- Bearing for the hinge of a drone's folding arm; one enters from each side of the moving half.
- Housing: aluminium, 25 mm thick, with a reamed 10 mm through bore and a round end of 19 mm diameter.
- Screw: ground shoulder, 7.97 mm.
- The fixed half's two ears are 28.1 mm apart. A nut draws them in, and the friction must hold the folded arm in place.
- Motion: 120°, by hand, a few times a day.
- Load: up to 2.1 kN across the screw in flight, and one side may take it all.
- Dust, water and spray; nobody will grease it.
- 1,200 a year.

Slow turning under load, without grease and in the wet, suits phosphor bronze. It is turned from bar, with the bore and the flange's seat cut in one chucking so that they are square to each other.

The body is 10.04 mm for a light press in the 10 mm housing, with a tapered nose to start it. The bore is 8.05 mm; even if the press closes it by the full 0.04 mm, the screw keeps 0.04 mm of play. The body is 11 mm long, so two of them leave 3 mm between their ends in the 25 mm housing.

A 16 x 1.5 mm flange takes the ears' rubbing. Two flanges and the housing make 28 mm, so the nut has only 0.1 mm to draw in before it sets the friction. With 2.1 kN on one bush, the pressure is 2,100 / (8 × 12.5) = 21 MPa.

CAD program (CadQuery, mm):

```python
"""Pivot bush."""

import cadquery as cq

LEAD_IN = 0.5
PIVOT_D = 8
BUSH_D, BUSH_L, BUSH_FLANGE_D, BUSH_FLANGE_T = 10, 11, 16, 1.5

BUSH_BORE, BUSH_PRESS = PIVOT_D + 0.05, 0.04
BUSH_PROFILE = [(BUSH_D / 2 - 0.3, -BUSH_L), ((BUSH_D + BUSH_PRESS) / 2, 0.6 - BUSH_L), ((BUSH_D + BUSH_PRESS) / 2, 0), (BUSH_FLANGE_D / 2, 0),
                (BUSH_FLANGE_D / 2, BUSH_FLANGE_T - LEAD_IN), (BUSH_FLANGE_D / 2 - LEAD_IN, BUSH_FLANGE_T)]

bush = (
    cq.Workplane("XZ")
    .polyline([(BUSH_BORE / 2, -BUSH_L), *BUSH_PROFILE, (BUSH_BORE / 2, BUSH_FLANGE_T)])
    .close()
    .revolve(360, (0, 0, 0), (0, 1, 0))
)

result = bush
```
